- Reference for zeroing the turntable of a crane carriage. A gauge pin of 6 is pushed into the part, and a gauge block is laid between the pin and a leg that stands on the table.
- Datum: turn axis and top of the fixed deck.
- Leg: its flank stands 20 beside the turn axis, 204 to 216 behind it.
- Pin: parallel to that flank, axis 57 beside the turn axis and 14 above the deck, so that it passes over the table, whose top is 4 above the deck.
- Accuracy: 0.1 at the leg becomes 0.1 × 1322 / 210 = 0.6 at the fork's front pin.
- Room on the deck: 7 to 83 beside the axis, 308 to 340 behind it. The arms sweep 30 above the deck.
- Load: only the hand that sets the pin.
- Wiped with alcohol; 24 a year.

This part only has to hold a pin true, so it is a small L of 6061-T6, 32 × 28 × 28, milled as a profile with the pin's hole reamed.

The hole runs through the full 28 of length. The pin reaches about 100 beyond it to the leg, where any play in the hole shows up some four times as large; a shorter hole would make that worse.

The upright is 14 thick and leaves 4 on each side of the hole. Beside it lies a foot 4 thick and 18 wide with two M4 screws and two dowels, which go in from above and stay clear of the pin. The foot ends 82 beside the turn axis, 1 inside its room. With the pin's axis at 57 and the leg's flank at 20, the gauge block measures 57 - 3 - 20 = 34.

The screws do not place the block. Their 4.5 holes leave 0.25 of play each way and lie 14 apart, so at the leg, 116 from the middle between them, the pin can swing by 0.5 / 14 × 116 = 4, where 0.1 counts. So the block is set at assembly and then dowelled: the table is held with the fork measured true, the block is moved until pin, gauge block and flank touch, and only then are the screws tightened. A slip of 0.1 / 116 × 14 = 0.012 between the screws already counts, so the gauge block is tried again before the deck is drilled.

Two dowels 3 × 12, 20 apart, keep the setting. The foot has pilot holes of 2.8, which lead the drill 10 deep into the deck; foot and deck are then reamed together to 3 H7, and the chips are sucked off. With m6 dowels the play is 0.008 at most in the foot and as much again in the deck, so a block that has been taken off comes back to 0.016 / 20 × 116 = 0.09 at the leg. Deck holes made beforehand would not do, as the leg's own screws leave it 0.25 of play each way. The deck's designer is asked to keep the two spots free to a depth of 10: 78 beside the turn axis, 316 and 336 behind it.

The block is 28 high and so stays 2 under the sweeping arms. It can remain on the deck for good, and only the pin is taken out.

The part in FreeCAD (millimetres):

```python
"""Zero block."""

import FreeCAD as App
import Part
from FreeCAD import Vector

CLEARANCE = {3: 3.4, 4: 4.5, 5: 5.5, 6: 6.6, 8: 9}

DECK_T = 20
DECK_Z = 262
DECK_TOP = DECK_Z + DECK_T
ZERO_BLOCK, ZERO_FOOT, ZERO_BLOCK_AT = (32, 28, 28), 4, Vector(50, 312, DECK_TOP)
ZERO_UPRIGHT = 14
DOWEL_PILOT, ZERO_BLOCK_DOWELS = 2.8, [(28, 4), (28, 24)]  # once the block is set, drilled on into the deck and reamed 3 H7
ZERO_BLOCK_SCREWS = [Vector(71, y, DECK_TOP + ZERO_FOOT) for y in (319, 333)]


def clear(d, grip, seats):
    """Clearance holes for a row of screws."""
    r = CLEARANCE[d] / 2
    return [Part.makeCylinder(r, grip + 0.5, seat, Vector(0, 0, -1)) for seat in seats]


def make_zero_block():
    """The turn axis is zeroed by a gauge block between a pin in this part's bore and the flank of the leg on the table.
    The origin is the block's lower corner, on the deck, 50 beside the turn axis (x) and 312 behind it (y)."""
    width, length, height = ZERO_BLOCK
    corners = [(0, 0), (width, 0), (width, ZERO_FOOT), (ZERO_UPRIGHT, ZERO_FOOT), (ZERO_UPRIGHT, height), (0, height), (0, 0)]
    profile = Part.Face(Part.makePolygon([Vector(x, 0, z) for x, z in corners]))
    part = profile.extrude(Vector(0, length, 0))
    bore = Part.makeCylinder(6 / 2, length, Vector(ZERO_UPRIGHT / 2, 0, height / 2), Vector(0, 1, 0))
    pilots = [Part.makeCylinder(DOWEL_PILOT / 2, ZERO_FOOT, Vector(x, y, 0)) for x, y in ZERO_BLOCK_DOWELS]
    seats = [point - ZERO_BLOCK_AT for point in ZERO_BLOCK_SCREWS]
    return part.cut([bore] + pilots + clear(4, ZERO_FOOT, seats))


result = make_zero_block()
Part.show(result)
```
